Needed: the outer link of a 100 kg palletizing robot, 150 a year. The shoulder drive has almost no torque to spare, so low mass matters most. The datum is the elbow axis, with z = 0 in the link's middle plane.

- Elbow reducer case: seats at z = −15; flange 238 mm, spigot 196 x 27 mm, twelve M10 screws on a 218 mm circle.
- Motor hub opposite: seats at z = 36; flange 228 mm, spigot 190 x 20 mm, twelve M6 on 211.
- Wrist pivot 960 mm out: two tapered roller bearings 30 x 55 x 17 mm with 62 mm seals, between wrist faces at z = ±51.
- Stop lugs on the neighbouring arm, 98 to 160 mm from the elbow at z = −64 to −100, must limit its swing.
- Bell crank, turning on the motor hub: its stop tab, up to 198 mm from the elbow at z = 63 to 81, must meet a lug here before the wrist's guide rod nears its dead centre.
- Mastering: an 8 mm pin through the neighbouring arm, 142 mm from the elbow, enters a reamed hole here.
- A 19 mm cable bundle with a 21 mm plug passes along it.
- Peak elbow torque: 3580 N m.

Mass decides the material: iron with the same walls would weigh 2.65 times as much. A356-T6, sand-cast, suits the volume.

The bending moment falls from elbow to wrist, so the depth tapers from about 250 to 94 mm. The section is a hollow box with 9 mm sides and thicker edges, where bending works. Halfway out it is 140 mm deep with a modulus of about 162 cm³. Half the elbow's peak torque gives 1790 / 162 = 11 MPa there, low enough for cast aluminium under endless reversals.

Two round windows, 74 and 36 mm, pierce the sides near mid-depth, where bending needs them least. The long core rests in them. The cables use the hollow, through two 32 mm ways that let the plug turn. One way pierces the lower edge 320 mm out, where the modulus is about 216 cm³ and 2387 / 216 = 11 MPa acts again. The hole's rim roughly triples that to 33 MPa, still under the 60 MPa or so that sand-cast A356-T6 endures.

The nose is 96 mm wide, 3 mm clear of the wrist at each side, with 15 mm of metal round the seals. A cast saddle under the elbow carries a dog down to z = −100, between the lugs. A second lug, up to z = 89, meets the bell crank's tab.

The model, in build123d:

```python
"""Forearm."""

from functools import cache
from math import cos, radians, sin, tan
from typing import NamedTuple
from build123d import *

FORE_L = 960
DRAFT = 1.5
LEAD_IN = 0.8
PITCH = {3: 0.5, 4: 0.7, 5: 0.8, 6: 1, 8: 1.25, 10: 1.5, 12: 1.75, 16: 2, 20: 2.5}
TAP_DRILL = {3: 2.5, 4: 3.3, 5: 4.2, 6: 5, 8: 6.8, 10: 8.5, 12: 10.2, 16: 14, 20: 17.5}


def polar(r, angle, about=(0, 0)):
    return about[0] + r * cos(radians(angle)), about[1] + r * sin(radians(angle))


def ring(d, count, start=0, about=(0, 0)):
    return [polar(d / 2, start + 360 * k / count, about) for k in range(count)]


def groups(d, count, step):
    """Three groups of screws on a reducer's output; one group points to -X."""
    return [polar(d / 2, 180 + 120 * g + step * (k - (count - 1) / 2)) for g in range(3) for k in range(count)]


def grid(xs, ys):
    return [(x, y) for x in xs for y in ys]


def up(z, x=0, y=0):
    return Plane((x, y, z), (1, 0, 0), (0, 0, 1))


def down(z, x=0, y=0):
    return Plane((x, y, z), (1, 0, 0), (0, 0, -1))


class Reducer(NamedTuple):
    flange: tuple               # diameter, thickness
    spigot: tuple               # diameter, length toward the motor
    nose: tuple                 # diameter, length toward the output
    output: tuple               # diameter, distance from the mounting face
    bore: float
    screws: list
    screw: int
    taps: tuple                 # in the output: (thread, places)
    dowel: float
    dowels: tuple               # places in the case's flange and in the output


J3_REDUCER = Reducer((238, 20), (196, 27), (196, 22), (170, 70), 38, ring(218, 12, 15), 10, ((12, groups(135, 3, 16.4) + groups(96, 1, 0)),),
                     10, ((-109, 0), polar(64, 120)))
O_RING_DEPTH = 2
O_RING_WIDTH = 3.4
ZERO_PIN = 8                                            # the elbow is mastered with a pin through two reamed holes
J3_ZERO = (142, -88, -20)                               # radius; angles on the lower arm and on the forearm
ELBOW_R, ELBOW_Z, FORE_HALF, FORE_WAIST, NOSE_R, NOSE_HALF = 126, (-47, 50), 45, 70, 47, 48
FORE_FLANGE, FORE_WEB, FORE_PANEL_END, ELBOW_COLLAR_R = 15, 33, 912, 136
FORE_WALL, FORE_SIDE_WALL = 9, 11
FORE_HOLES = [(243, 74), (789, 36)]
FORE_PADS, FORE_PAD, FORE_PAD_SCREWS = (198, 612, 871), (26, 64, 5), 41
FORE_LUG, FORE_LUG_Z, FORE_LUG_HOLES = [(122, -17), (166, -20), (141, -90), (104, -67)], -58, [(151, -29), polar(*J3_ZERO[::2])]
FORE_CLIP_X, FORE_CLIP_TURN = 198, 20                                       # the cable clamp on the underside, turned toward the cables' loop at the elbow
FORE_WAY_X, FORE_WAY_D, FORE_WAY_PAD_R = (320, 740), 32, 20                 # cable ways in the underside and in the far side
FORE_DOG, FORE_DOG_R, FORE_DOG_Z = [(-8, -110), (-8, -158), (57, -145.5), (20, -110.5)], 122, -100
FORE_SADDLE = [(-75, -95), (-12, -170), (58, -160), (130, -100), (0, -90)]                                  # the dog's root
RISE_LUG, RISE_LUG_Z = [(200, -49), (168, -68), (176, -94), (226, -88)], (FORE_WEB - 2, 89)
J3_FACE = -15
HUB_FLOOR = (16, 32)
HUB_FLANGE = (228, 36)
HUB_SCREWS = ring(211, 12)
CRANK_BEARING = (190, 216, 13)
WRIST_BEARING, WRIST_BEARING_Z, NOSE_BORE = (30, 55, 17), 23, 48            # two 32006 back to back in the forearm's nose
WRIST_SEAL, CUP_PRESS = (40, 62, 7), 0.04               # the cups sit tight (P7) in the aluminium


class Holes(NamedTuple):
    """Like holes that enter a face; the plane's Z points out of the metal."""
    plane: Plane
    spots: list
    d: float
    depth: float
    tap: int = 0
    thread: float = 0
    counterbore: tuple = ()
    countersink: float = 0
    point: float = 140
    ream: bool = False


class Seat(NamedTuple):
    """A stepped bore about the plane's Z: (diameter, depth) from the mouth inward."""
    plane: Plane
    steps: list


def on(plane, spots):
    """Places given in the piece's X and Y, as a face that looks along -Z sees them."""
    return [(x, -y) for x, y in spots] if plane.z_dir.Z < -0.5 else spots


def tapped(plane, spots, m, thread, depth=0):
    return Holes(plane, on(plane, spots), TAP_DRILL[m], depth or thread + 3 * PITCH[m], m, thread)


def reamed(plane, spots, d, depth):
    return Holes(plane, on(plane, spots), d, depth, ream=True)


def dowel_holes(plane, spots, d):
    """They take half of a dowel that is two diameters long."""
    return reamed(plane, spots, d, d + 1)


def turned(profile):
    """A solid of revolution about Z from (radius, z) corners."""
    with BuildPart() as solid:
        with BuildSketch(Plane.XZ) as section:
            Polygon(*profile, align=None)
        revolve(section.sketch, Axis.Z)
    return solid.part


def drill(*patterns):
    for h in patterns:
        r, mouth = h.d / 2, []
        if h.tap:
            mouth = [(h.tap / 2, 0), (h.tap / 2, -h.thread)] + [(r, -h.thread)] * (h.thread < h.depth)
        elif h.counterbore:
            mouth = [(h.counterbore[0] / 2, 0), (h.counterbore[0] / 2, -h.counterbore[1]), (r, -h.counterbore[1])]
        elif h.countersink:
            mouth = [(h.countersink / 2, 0), (r, r - h.countersink / 2)]
        end = [] if h.tap and h.thread >= h.depth else [(r, -h.depth)]
        tool = turned([(0, 0), *(mouth or [(r, 0)]), *end, (0, -h.depth - r / tan(radians(h.point / 2)))])
        with Locations(*[h.plane.location * Pos(*spot) for spot in h.spots]):
            add(tool, mode=Mode.SUBTRACT)


def lead_in(top, depth):
    """Every step of a bore has one, except the shallow step for an O-ring."""
    return LEAD_IN * (depth - top > O_RING_DEPTH + 0.1)


def bore(*seats):
    for seat in seats:
        profile, top = [(0, 0)], 0
        for d, depth in seat.steps:
            profile += [(d / 2 + lead_in(top, depth), -top), *[(d / 2, -top - LEAD_IN)] * bool(lead_in(top, depth)), (d / 2, -depth)]
            top = depth
        add(seat.plane.location * turned(profile + [(0, -top)]), mode=Mode.SUBTRACT)


def slab(shape, z0, z1, edge=0, lean=DRAFT):
    """A cast pad from z0 to z1: the outline at z0, drafted toward z1, where its edge is rounded."""
    way = 1 if z1 > z0 else -1
    with BuildPart() as pad:
        extrude(Pos(0, 0, z0) * shape.faces()[0], abs(z1 - z0), dir=(0, 0, way))
        if lean:
            draft(pad.faces().sort_by(Axis.Z)[1:-1], Plane((0, 0, z0), z_dir=(0, 0, way)), lean)
        if edge:
            fillet(pad.faces().sort_by(Axis.Z)[-1 if way > 0 else 0].edges(), edge)
    return pad.part


def outline(corners, r=0):
    with BuildSketch() as shape:
        Polygon(*corners, align=None)
        if r:
            fillet(shape.vertices(), r)
    return shape.sketch


def disc(r, at=(0, 0)):
    with BuildSketch() as shape:
        with Locations(at):
            Circle(r)
    return shape.sketch


def patch(xs, ys, r):
    return outline([(xs[0], ys[0]), (xs[1], ys[0]), (xs[1], ys[1]), (xs[0], ys[1])], r)


def both(half):
    return -half, half


def fore_edge(inset=0):
    return (16, ELBOW_R - 3 - inset), (FORE_L / 2, FORE_WAIST - inset), (FORE_L, NOSE_R - 1.5 - inset)


def fore_outline(inset=0):
    edge = fore_edge(inset)
    with BuildSketch() as shape:
        with BuildLine():
            ThreePointArc(*edge)
            ThreePointArc(*[(x, -y) for x, y in edge])
            for x, y in edge[::2]:
                Line((x, y), (x, -y))
        make_face()
    return shape.sketch


def fore_field(inset, clear_r, end):
    """The forearm's side within a margin, between the elbow and the nose."""
    with BuildSketch() as field:
        add(fore_outline(inset))
        Circle(clear_r, mode=Mode.SUBTRACT)
        add(patch((end, FORE_L + 1), both(NOSE_R), 0), mode=Mode.SUBTRACT)
        fillet(field.vertices(), 8)
    return field.sketch


def fore_flank(x, side):
    """The tangent plane on the forearm's back (side 1) or underside (side -1)."""
    arc = Edge.make_three_point_arc(*[(along, side * half) for along, half in fore_edge()])
    t = (x - fore_edge()[0][0]) / (FORE_L - fore_edge()[0][0])
    along = arc.tangent_at(t)
    return Plane(arc.position_at(t), along, (-side * along.Y, side * along.X, 0))


def fore_pad_plane(x, side=1):
    """The face of a cable clamp's pad."""
    return fore_flank(x, side).offset(FORE_PAD[2] - 1)


FORE_CLIP = Plane(fore_pad_plane(FORE_CLIP_X, -1).location * Rot(0, 0, 90 + FORE_CLIP_TURN))
FORE_WAYS = [fore_flank(FORE_WAY_X[0], -1), up(FORE_WEB - FORE_WALL + FORE_SIDE_WALL, FORE_WAY_X[1])]
NOSE_STEPS = [WRIST_SEAL[1:], (WRIST_BEARING[1] - CUP_PRESS, NOSE_HALF - WRIST_BEARING_Z)]
NOSE_TOP = Plane((FORE_L, NOSE_R, 0), (1, 0, 0), (0, 1, 0))
FORE_SEATS = dict(
    reducer=Seat(down(ELBOW_Z[0]), [(J3_REDUCER.flange[0] + 1, J3_FACE - ELBOW_Z[0]), (J3_REDUCER.spigot[0], HUB_FLOOR[0] - ELBOW_Z[0])]),
    hub=Seat(up(ELBOW_Z[1]), [(HUB_FLANGE[0] + 1, ELBOW_Z[1] - HUB_FLANGE[1]), (CRANK_BEARING[0] + 2 * O_RING_WIDTH, ELBOW_Z[1] - HUB_FLANGE[1] + O_RING_DEPTH),
                              (CRANK_BEARING[0], ELBOW_Z[1] - HUB_FLOOR[0])]),
    far=Seat(up(NOSE_HALF, FORE_L), [*NOSE_STEPS, (NOSE_BORE, NOSE_HALF + WRIST_BEARING_Z)]),
    near=Seat(down(-NOSE_HALF, FORE_L), NOSE_STEPS))
FORE_DRILLING = dict(
    reducer=tapped(down(J3_FACE), J3_REDUCER.screws, 10, 23),
    dowel=dowel_holes(down(J3_FACE), J3_REDUCER.dowels[:1], J3_REDUCER.dowel),
    lug=tapped(down(FORE_LUG_Z), FORE_LUG_HOLES[:1], 8, 14),
    zero=reamed(down(FORE_LUG_Z), FORE_LUG_HOLES[1:], ZERO_PIN, 14),
    hub=tapped(up(HUB_FLANGE[1]), HUB_SCREWS, 6, 16),
    grease=tapped(NOSE_TOP, [(0, 0)], 8, 14, NOSE_R - NOSE_BORE / 2 + 2),
    clip=tapped(FORE_CLIP, [(0, 0)], 5, 9),
    **{f"way {k}": Holes(plane.offset(1), [(0, 0)], FORE_WAY_D, 17) for k, plane in enumerate(FORE_WAYS, 1)},
    **{f"pad {x}": tapped(fore_pad_plane(x), grid((0,), both(FORE_PAD_SCREWS / 2)), 5, 7) for x in FORE_PADS})


@cache
def fore_skin():
    with BuildPart() as fore:
        for side in (-1, 1):
            add(slab(fore_outline(), 0, side * FORE_HALF, 3, 1))
        for side in (-1, 1):
            add(slab(fore_field(FORE_FLANGE, ELBOW_COLLAR_R, FORE_PANEL_END), side * (FORE_HALF + 1), side * FORE_WEB, 3, 5), mode=Mode.SUBTRACT)
        for x, r, (near, far) in ((0, ELBOW_R, ELBOW_Z), (FORE_L, NOSE_R, both(NOSE_HALF))):
            lean = far * tan(radians(1))
            add(Pos(x, 0) * turned([(0, near), (r - lean, near), (r, 0), (r - lean, far), (0, far)]))
        add(slab(outline(FORE_LUG, 5), -FORE_WEB + 2, FORE_LUG_Z, 2))
        add(slab(outline(FORE_SADDLE, 4), 0, ELBOW_Z[0], 0, 1))
        add(slab(outline(FORE_DOG, 4) - disc(FORE_DOG_R), 0, FORE_DOG_Z, 0, 1))
        add(slab(outline(RISE_LUG, 4), *RISE_LUG_Z, 0, 1))
        add(FORE_WAYS[1].location * slab(disc(FORE_WAY_PAD_R), -FORE_WALL / 2, 0, 0, 5))
        for plane in [*map(fore_pad_plane, FORE_PADS), fore_pad_plane(FORE_CLIP_X, -1)]:
            with BuildSketch(plane):
                RectangleRounded(*FORE_PAD[:2], 9)
            extrude(amount=-2 * FORE_PAD[2])
    return fore.part


@cache
def fore_room():
    with BuildPart() as room:
        extrude(fore_field(FORE_SIDE_WALL, ELBOW_R + 8, FORE_PANEL_END - 6), FORE_WEB - FORE_WALL, both=True)
        fillet(room.edges().filter_by(Plane.XY), 5)
        for x, d in FORE_HOLES:
            with Locations((x, 0)):
                Cylinder(d / 2, 2 * FORE_HALF)
    return room.part


with BuildPart() as fore:
    add(fore_skin())
    add(fore_room(), mode=Mode.SUBTRACT)
    bore(*FORE_SEATS.values())
    drill(*FORE_DRILLING.values())

result = fore.part
```
